A puppet's body has two hobby servos, one for leaning and one for bowing. Each needs a holder that joins it to the next part of the body. One shape for both would help. That is two per puppet: 3,000 a year if every arm took one, though few will.

The servo's case is 40 x 20 mm, with its output axis 10 mm from the middle. Its lugs have four 3.4 mm holes on 48 x 10 mm, and their undersides lie 19 mm below the horn's face.

- Lean servo: the spine bolts on 23 mm from the output axis, beyond the case's short end, with two M3 12 mm apart, 30 mm below the horn's face.
- Bow servo: the chest bolts on 19 mm to the side of the axis, with two M3, 4.5 mm toward the case's long end and 7 mm the other way, 33 mm below.

Either servo can stall at 2 N m. The bow servo sits above the spine, its axis level and square to the lean servo's, so its torque also passes through the lean servo's holder. Keep it light; it is used indoors.

The two joints need seats on different sides of the servo, so one frame with two flanges serves both. I cut it by laser from 1.9 mm 5052, which bends without cracking at a radius of one thickness, and anodise it.

The servo drops through a 40.4 x 20.4 mm window and hangs by its lugs, with screws and nuts in four 3.4 mm holes. At least 5 mm of sheet stays beside the window.

The end flange is 22 mm wide and 17 mm high, its outer face 23 mm from the output axis. The side flange is 44 mm wide and 20 mm high, at 19 mm. Neither runs to the corner, so the bends don't meet and need no relief cuts.

The narrow fold is the weak place. When the bow servo stalls, its 2 N m comes down the spine and bends 22 x 1.9 mm of sheet to about 150 MPa, below the roughly 190 MPa at which 5052-H32 yields. Thinner sheet of 1.5 mm would go past it.

CAD program (OpenSCAD, mm):

```openscad
/* Servo cradle. The origin is the middle of the servo's window, on the face that the lugs rest on, 19 below the horn's face.
The output axis stands at x = -10, and z points away from the horn. */

$fn = 96;
eps = 0.01;

function pairs(spots) = [for (p = spots, side = [1, -1]) [side * p[0], p[1]]];
function corners(u, v) = pairs([[u, v], [u, -v]]);

clear_3 = 3.4;
bracket_t = 1.9;

servo_length = 40;
servo_width = 20;
servo_middle = 10;
servo_lug_z = -19;
servo_lug_spots = corners(24, 5);
servo_play = 0.4;  // in a bracket's window

axle = 50;  // between the faces of the servo's two horns, one at each end of its output axis
// its flanges from the output, and its face from the axle's middle
cradle_end = 23;
cradle_side = 19;
cradle_off = axle / 2 + servo_lug_z;
// where spine and chest are bolted to their cradles
spine_spots = pairs([[6, 5]]);
chest_spots = [[-8, 4.5], [-8, -7]];

t = bracket_t;
bend = 2 * t;
end = servo_middle + cradle_end;
corner_r = 3;


module oblong(width, height, radius) {
    offset(r = radius)
        square([width - 2 * radius, height - 2 * radius], center = true);
}

module holes(spots, d) {
    for (p = spots)
        translate(p) circle(d = d);
}

module flange_outline(width, height, round, spots) {
    difference() {
        hull() {
            translate([-width / 2, bend])
                square([width, height - bend - round]);
            for (side = [-1, 1])
                translate([side * (width / 2 - round), height - round])
                    circle(round);
        }
        holes(spots, clear_3);
    }
}

// A quarter turn from the base up into a flange, reaching a little into both
module bend_profile() {
    step = 90 / 24;
    polygon(concat(
        [[-eps, 0]],
        [for (a = [-90:step:0]) [2 * t * cos(a), bend + 2 * t * sin(a)]],
        [[2 * t, bend + eps], [t, bend + eps]],
        [for (a = [0:-step:-90]) [t * cos(a), bend + t * sin(a)]],
        [[-eps, t]]
    ));
}

module flange(way, at, width, height, round, spots) {
    rotate([0, 0, way])
        translate([at - bend, 0, 0]) {
            translate([t, 0, 0])
                rotate([90, 0, 90])
                    linear_extrude(t)
                        flange_outline(width, height, round, spots);
            rotate([90, 0, 0])
                linear_extrude(width, center = true)
                    bend_profile();
        }
}

// The window for a servo's case, and the holes for its lugs
module servo_window() {
    oblong(servo_length + servo_play, servo_width + servo_play, 1);
    holes(servo_lug_spots, clear_3);
}

module base() {
    x = end - bend;
    y = cradle_side - bend;
    difference() {
        hull() {
            translate([-x, -y])
                square([2 * x - corner_r, 2 * y]);
            for (side = [-1, 1])
                translate([x - corner_r, side * (y - corner_r)])
                    circle(corner_r);
        }
        servo_window();
    }
}

// A frame round a body servo. The spine stands on the flange at its end, the chest on the one at its side.
union() {
    linear_extrude(t) base();
    flange(180, end, 22, 17, corner_r,
           [for (p = spine_spots) p + [0, cradle_off]]);
    flange(270, cradle_side, 44, 20, corner_r,
           pairs([for (p = chest_spots) [p[1] - servo_middle, cradle_off - p[0]]]));
}
```
